This part joins a 400 W servo motor to the customer's machine and carries the front shaft bearing. All stations run rearward from the mounting face.

The machine offers a 50 mm H7 bore and four M5 threads on a 70 mm circle, on the diagonals; the socket-head screws go in from the motor's side. The bearing, 35 mm outside, lies from 4 to 15 mm and brings 300 N across and 150 N outward. A 35 x 5 mm shaft seal goes ahead of it. The stator, 58.5 mm square, starts at 19.5 mm with a 54.5 mm bore, 4 mm deep. Its winding's collar, 49.2 to 51.2 mm across, reaches forward to 16.5 mm, the coils inside it to 17.8 mm. Four M3 pan-head screws, on a 30 mm radius, the first at 30°, enter from the front and pull the stator against this part. Expect oil splashes; 5,000 a year.

The part must centre three things on one axis: machine, bearing and stator. I die-cast it in A380, which suits 5,000 a year, and turn both sides.

A 60 mm square flange leaves 6 mm thick ears under the M5 heads, with the corners behind them cut away for the screws. The pilot is 49.99 mm across and 3 mm high. The 35 mm bore runs in from its face, so seal, retaining ring and bearing all go in from the front. A groove of 37 mm ahead of the bearing and a 30 mm lip behind it hold it both ways.

At the rear a 54.38 mm spigot, 2.5 mm high, enters the stator with 0.12 mm play. An annular pocket round the bearing boss clears the winding's collar. The M3 heads sit in notches 3.2 mm deep, below the mounting face. Four further cored holes lighten the thick corners.

CAD program (CadQuery, mm):

```python
"""Front shield."""

import math
import cadquery as cq

STOCK = 0.5  # machining stock on the die castings
CLEAR = {2: 2.4, 2.5: 2.9, 3: 3.4, 4: 4.5}  # clearance holes
LEAD_IN = 0.4
PILOT_PLAY = 0.01
SPIGOT_PLAY = 0.12
FLANGE, FLANGE_T, FLANGE_CORNER = 60, 6, 4
PILOT_D, PILOT_H = 50, 3
PILOT_RECESS_ID, PILOT_RECESS_OD, PILOT_RECESS_DEEP = 38, 45, 1.5  # its inner edge leaves a wall round the seal
MOUNT_PCD, MOUNT_D, MOUNT_ROOM = 70, 5.5, 9.5  # room for an ISO 4762 M5 head
MOTOR = 58.5
FLAT = 17.5
RELIEF = 20.6
RELIEF_R = 5
NECK_END, NECK_FLAT, NECK_RELIEF = 10, 19.8, 20.8
SHIELD_END = 19.5
POCKET_DRAFT = 3
PIN_DRAFT = 2
CAST_R = 0.8
TIE_R = 30
TIE_ANGLE = 30
TIE_NOTCH = 7
TIE_SEAT = 3.2
SPIGOT_D, SPIGOT_BORE, SPIGOT_H = 54.5, 52, 2.5
FRONT_OD = 35
FRONT_W = 11
FRONT_AT = 4
FRONT_BOSS_D, FRONT_BOSS_END, FRONT_BOSS_R, FRONT_LIP_D, FRONT_POCKET, FRONT_DRAFT = 41, 16.5, 2.5, 30, 3, 2.2
BORE_GROOVE_D = 37
BORE_GROOVE_W = 1.6
TOP_DRAFT = 1.5


def tan(degrees):
    return math.tan(math.radians(degrees))


def polar(radius, degrees):
    return radius * math.cos(math.radians(degrees)), radius * math.sin(math.radians(degrees))


def outline(points, plane="XY", z=0):
    """A closed wire through (x, y) or (x, y, corner radius); the first corner is sharp."""
    wire = cq.Workplane(plane).workplane(offset=z).moveTo(*points[0][:2])
    for i in range(1, len(points)):
        x, y, *radius = points[i]
        if not radius:
            wire = wire.lineTo(x, y)
            continue
        corner = cq.Vector(x, y)
        back = (cq.Vector(*points[i - 1][:2]) - corner).normalized()
        ahead = (cq.Vector(*points[(i + 1) % len(points)][:2]) - corner).normalized()
        half = back.getAngle(ahead) / 2
        start = corner + back * (radius[0] / math.tan(half))
        middle = corner + (back + ahead).normalized() * (radius[0] / math.sin(half) - radius[0])
        end = corner + ahead * (radius[0] / math.tan(half))
        wire = wire.lineTo(start.x, start.y).threePointArc((middle.x, middle.y), (end.x, end.y))
    return wire.close()


def half_section(points):
    """(diameter, z) corners of a round piece, to be revolved about Z."""
    return outline([(d / 2, *rest) for d, *rest in points], "XZ")


def core_pins(points, z, diameter, depth):
    """Cored holes that go down from z."""
    pin = cq.Solid.makeCone(diameter / 2 - depth * tan(PIN_DRAFT), diameter / 2, depth, cq.Vector(0, 0, z - depth))
    return cq.Workplane("XY").pushPoints(points).eachpoint(lambda loc: pin.moved(loc))


def cast_spigot(diameter, face, tip):
    """Half section of a spigot with its stock and the fillet at its root."""
    under = face - math.copysign(1, tip - face)
    return half_section([(0, tip), (diameter + STOCK, tip), (diameter + 2 * STOCK, face, CAST_R), (diameter + 2 * STOCK + 1.7, face), (diameter + 2 * STOCK + 1.7, under), (0, under)])


def four_times(solid):
    """The solid at each quarter turn about Z."""
    return cq.Workplane("XY").newObject([solid.rotate(cq.Vector(0, 0, 0), cq.Vector(0, 0, 1), 90 * k) for k in range(4)])


TIES = [polar(TIE_R, TIE_ANGLE + 90 * k) for k in range(4)]
MOUNTS = [polar(MOUNT_PCD / 2, 45 + 90 * k) for k in range(4)]


def reliefs(flat, apex, top, bottom):
    """The four corner reliefs, full size at the stator and drafted towards the flange."""
    reach = 4 * (MOTOR / 2 - apex)
    slope = (flat - apex) / (MOTOR / 2 - apex)
    lean = reach * slope

    def corner(z):
        inset = (top - z) * tan(TOP_DRAFT)
        a = apex + inset * math.hypot(1, slope) / (1 - slope)
        return outline([(a + reach, a + lean), (a + reach, a + reach), (a + lean, a + reach), (a, a, RELIEF_R - inset)], z=z).val()

    return four_times(cq.Solid.makeLoft([corner(top), corner(bottom)]))


# the casting
rear, draft = SHIELD_END + STOCK, math.degrees(math.atan((FLANGE - MOTOR) / 2 / SHIELD_END))
pocket = (rear + SPIGOT_H - FRONT_POCKET) * tan(FRONT_DRAFT)
side = FLANGE + 2 * STOCK * tan(draft)
casting = (
    cq.Workplane("XY")
    .workplane(offset=-STOCK)
    .placeSketch(cq.Sketch().rect(side, side).vertices().fillet(FLANGE_CORNER))
    .extrude(rear + STOCK, taper=draft)
    .cut(reliefs(NECK_FLAT, NECK_RELIEF, rear, FLANGE_T))
)
# outer edges of the ears
casting = (
    casting.edges()
    .filter(lambda e: abs(e.Center().z - FLANGE_T) < 0.01 and max(abs(e.Center().x), abs(e.Center().y)) > (FLANGE - FLANGE_CORNER) / 2)
    .fillet(CAST_R)
)
casting = (
    casting.cut(reliefs(FLAT, RELIEF, rear, NECK_END))
    .cut(core_pins(MOUNTS, NECK_END + STOCK, MOUNT_ROOM, NECK_END + STOCK - FLANGE_T))
    .union(cast_spigot(PILOT_D, -STOCK, -PILOT_H).revolve())
)
recess, lean = PILOT_RECESS_DEEP - PILOT_H, 2 * PILOT_RECESS_DEEP * tan(10)
casting = casting.cut(
    half_section([(PILOT_RECESS_ID, -PILOT_H), (PILOT_RECESS_OD, -PILOT_H), (PILOT_RECESS_OD - lean, recess, CAST_R), (PILOT_RECESS_ID + lean, recess, CAST_R)]).revolve()
)
casting = casting.union(cast_spigot(SPIGOT_D, rear, rear + SPIGOT_H).revolve())
casting = casting.cut(core_pins([(s * x, y) for x, y in TIES for s in (-1, 1)], rear, 3, 12))  # the thick corners are cored
# room for the end turns, round the bearing boss
casting = casting.cut(
    half_section([(0, rear + SPIGOT_H), (0, FRONT_BOSS_END), (FRONT_BOSS_D, FRONT_BOSS_END, FRONT_BOSS_R),
                  (FRONT_BOSS_D + 2 * (FRONT_BOSS_END - FRONT_POCKET) * tan(POCKET_DRAFT), FRONT_POCKET, 1),
                  (SPIGOT_BORE - 2 * pocket, FRONT_POCKET, 1), (SPIGOT_BORE, rear + SPIGOT_H)]).revolve()
)
# cored bearing bore
floor = FRONT_AT + FRONT_W - STOCK
casting = casting.cut(
    half_section([(0, -PILOT_H), (FRONT_OD - STOCK, -PILOT_H), (FRONT_OD - STOCK - 2 * (floor + PILOT_H) * tan(2), floor, 0.8),
                  (FRONT_LIP_D - STOCK, floor), (FRONT_LIP_D - 2 * STOCK, FRONT_BOSS_END), (0, FRONT_BOSS_END)]).revolve()
)

# the machining
shoulder, groove, tip = FRONT_AT + FRONT_W, FRONT_AT - BORE_GROOVE_W, SHIELD_END + SPIGOT_H
pilot, spigot, far = PILOT_D - PILOT_PLAY, SPIGOT_D - SPIGOT_PLAY, 2 * FLANGE
shield = casting.cut(
    half_section([(pilot - 4 * LEAD_IN, -PILOT_H - LEAD_IN), (far, -PILOT_H - LEAD_IN), (far, 0), (pilot, 0), (pilot, LEAD_IN - PILOT_H)]).revolve()
)
shield = shield.cut(
    half_section([(0, -PILOT_H), (FRONT_OD + 2 * LEAD_IN, -PILOT_H), (FRONT_OD, LEAD_IN - PILOT_H), (FRONT_OD, groove), (BORE_GROOVE_D, groove),
                  (BORE_GROOVE_D, FRONT_AT), (FRONT_OD, FRONT_AT), (FRONT_OD, shoulder), (FRONT_LIP_D, shoulder), (FRONT_LIP_D, tip), (0, tip)]).revolve()
)
shield = shield.cut(
    half_section([(0, tip), (spigot - 2 * LEAD_IN, tip), (spigot, tip - LEAD_IN), (spigot, SHIELD_END), (far, SHIELD_END), (far, tip + 1), (0, tip + 1)]).revolve()
)
shield = shield.cut(cq.Workplane("XY").pushPoints(MOUNTS).circle(MOUNT_D / 2).extrude(FLANGE, both=True))
shield = shield.cut(cq.Workplane("XY").pushPoints(TIES).circle(CLEAR[3] / 2).extrude(FLANGE, both=True))
# notches for the tie screws' heads
notch = cq.Workplane("XY").center(TIES[0][0] + TIE_NOTCH / 2, TIES[0][1]).slot2D(2 * TIE_NOTCH, TIE_NOTCH).extrude(TIE_SEAT)
shield = shield.cut(four_times(notch.val()))

result = shield
```
